Holder for a 1,100 V UV-C tube in a bed robot; two per robot, 100,000 a year. Datum: the tube's middle, x along it, z toward the light's exit; mm.
- Tube Ø4×86, in soft end mounts 7 long, 7.2 wide, 6 high, starting at x=±39.5. A lead leaves each mount sideways, toward +y.
- A 0.3 thick reflector, 78.4 long, lies behind the tube, its sides sloping 65°.
- Screws of 2.2 at (51.2,4.5) and (−51.2,−4.5). One robot position has its bosses under z=−4.3, the other has them over z=−3.
- Posts of 5 pass at (51.2,−4.5) and (−51.2,4.5).
- A battery's surface comes to y=−7.2.
- A second lamp stands back to back, its back at z=−11. Between them runs this tube's return lead, Ø1.4.
- In a 0.5 m fall a circuit board at z=5.1, covering x=±4.9, is pushed toward the tube and must not touch it.
- The position with this board lies under the robot's dome, which comes down to z=3.4 over the rim, with a gap 10.8 wide about x=0 for the board. The other has the robot's floor at z=3.1, with a gap 5.1 wide about x=0, open out to y=−6.65, for what stands above the rim.

High voltage beside a battery asks for an insulator that doesn't feed a flame, so the trough is moulded in V0 polycarbonate with 1.3 mm walls. Its sides slope at 65° to back the reflector, and a box at each end takes a soft mount, with a notch for the lead.

The reflector lies loose in the trough, its flat 1.3 mm and its sides 0.9 mm from the quartz, but can't reach it. Its edges end at z=2.8 and are 9.1 mm apart, and the openings for the light are at most 8.5 mm wide. So in the lamp that shines down, the robot's floor stops it after 3.1 − 2.8 = 0.3 mm; in the other, with the robot turned over, the dome does after 3.4 − 2.8 = 0.6 mm.

The two ears lie on opposite sides of the tube's line, which leaves the other corners free for the passing posts. They are 1.3 mm thick and flat on both faces, so one tool serves both positions.

A land on the rim, 4 mm long and 2 mm high, ends at z = 5, just under the circuit board. In a fall it catches the board 3 mm above the quartz.

Pairs of ribs on the back pinch the return lead by 0.1 mm. They stand 3 mm off the middle, so that the ribs of two troughs back to back pass each other if one bows.

The part in CadQuery (millimetres):

```python
"""Lamp trough."""

import math
import cadquery as cq

DRAFT, SHUT_OFF = 0.6, 3.5
RIB = 1.3
CLEAR_D = 2.6
MOUNT_X = 39.5
MOUNT_L = 7
MOUNT_W = 7
MOUNT_H = 6
LEAD_D = 1.4
TROUGH_RIM, TROUGH_FLOOR, TROUGH_BASE, TROUGH_SLOPE = MOUNT_H / 2, -3.6, 3.8, 65
TROUGH_END_DROP = 0.5  # the end walls stay clear of the dome
EAR_X, EAR_Y, EAR_W, EAR_SEAT = 51.2, 4.5, 6, -MOUNT_H / 2  # the ears lie crosswise, so that the upper lamp's posts pass the lower lamp
LEAD_CLIP_X, LEAD_CLIP_L, LEAD_CLIP_T, LEAD_CLIP_H, LEAD_PINCH = 22, 4, 1.3, 2.2, 0.1
LEAD_CLIP_SHIFT = 3  # off the middle, so that the clips of the two troughs pass each other
LAND_L, LAND_H, LAND_Y = 4, 2, 5.7  # a land on the rim bears the top board well above the tube, so that the dome can give in a fall
SIDES = (1, -1)


def prism(length, width, z0, z1, draft=DRAFT):
    """A rib, boss or pocket about the z axis: these sizes at z0, narrowing toward z1."""
    plane = cq.Plane(origin=(0, 0, z0), xDir=(1, 0, 0), normal=(0, 0, z1 - z0))
    return cq.Workplane(plane).rect(length, width).extrude(abs(z1 - z0), taper=draft)


def trough_section(wall):
    """The outline of the trough's hollow, or of its outside."""
    slope = math.radians(TROUGH_SLOPE)
    base = TROUGH_BASE / 2 + wall * math.tan(slope / 2)
    rim = base + (TROUGH_RIM - TROUGH_FLOOR + wall) / math.tan(slope)
    return [(-base, TROUGH_FLOOR - wall), (base, TROUGH_FLOOR - wall), (rim, TROUGH_RIM), (-rim, TROUGH_RIM)]


def trough_body(wall):
    """Hollow or outside of the trough's middle, with drafted ends."""
    body = cq.Workplane("YZ").polyline(trough_section(wall)).close().extrude(EAR_X, both=True)
    return body.intersect(prism(2 * (MOUNT_X + 0.2 + wall), 20, TROUGH_RIM, TROUGH_FLOOR - wall - 1))


def lead_notch():
    return prism(2.4, 4, TROUGH_RIM, -LEAD_D / 2 - 0.3, draft=SHUT_OFF)


end = MOUNT_X + MOUNT_L

# each end: the mount's box, an ear, and an end wall that leans away from the ear
mount_box = prism(MOUNT_L + RIB + 0.2, MOUNT_W + 2 * RIB + 0.1, TROUGH_RIM, EAR_SEAT - RIB).translate((end + 0.6 - MOUNT_L / 2, 0, 0))
ear_dx, ear_dy = EAR_X - end - 0.5, EAR_Y - 1
ear = (
    cq.Workplane("XY", origin=(end + (EAR_X - end + 0.5) / 2, (EAR_Y + 1) / 2, EAR_SEAT))
    .slot2D(math.hypot(ear_dx, ear_dy) + EAR_W, EAR_W, math.degrees(math.atan2(ear_dy, ear_dx)))
    .extrude(-RIB)
)
end_wall = prism(2 * RIB + 0.4, MOUNT_W, EAR_SEAT, TROUGH_RIM).translate((end, 0, 0))
end_drop = prism(
    2 * (RIB + TROUGH_END_DROP), 2 * MOUNT_W, TROUGH_RIM, TROUGH_RIM - TROUGH_END_DROP, draft=SHUT_OFF
).translate((end + RIB, 0, 0))
mount_pocket = prism(MOUNT_L + 0.15, MOUNT_W + 0.05, TROUGH_RIM, EAR_SEAT).translate((end - MOUNT_L / 2, 0, 0))

trough = trough_body(RIB)
for angle in (0, 180):
    for solid in (mount_box, ear, end_wall):
        trough = trough.union(solid.rotate((0, 0, 0), (0, 0, 1), angle))
    for pocket in (end_drop, mount_pocket):
        trough = trough.cut(pocket.rotate((0, 0, 0), (0, 0, 1), angle))

trough = trough.cut(trough_body(0))
trough = trough.union(prism(LAND_L, RIB, TROUGH_RIM, TROUGH_RIM + LAND_H).translate((0, -LAND_Y, 0)))
for s in SIDES:
    trough = trough.cut(lead_notch().translate((s * (end - 1.5), MOUNT_W / 2 + 1, 0)))
trough = trough.cut(
    cq.Workplane("XY")
    .pushPoints([(s * EAR_X, s * EAR_Y) for s in SIDES])
    .circle(CLEAR_D / 2)
    .extrude(2 * MOUNT_H, both=True)
)

# ribs on its back pinch the return lead
lead_clip = prism(LEAD_CLIP_L, LEAD_CLIP_T, TROUGH_FLOOR - RIB, TROUGH_FLOOR - RIB - LEAD_CLIP_H)
for sx in SIDES:
    for sy in SIDES:
        trough = trough.union(
            lead_clip.translate((LEAD_CLIP_SHIFT + sx * LEAD_CLIP_X, sy * (LEAD_D - LEAD_PINCH + LEAD_CLIP_T) / 2, 0))
        )

result = trough
```
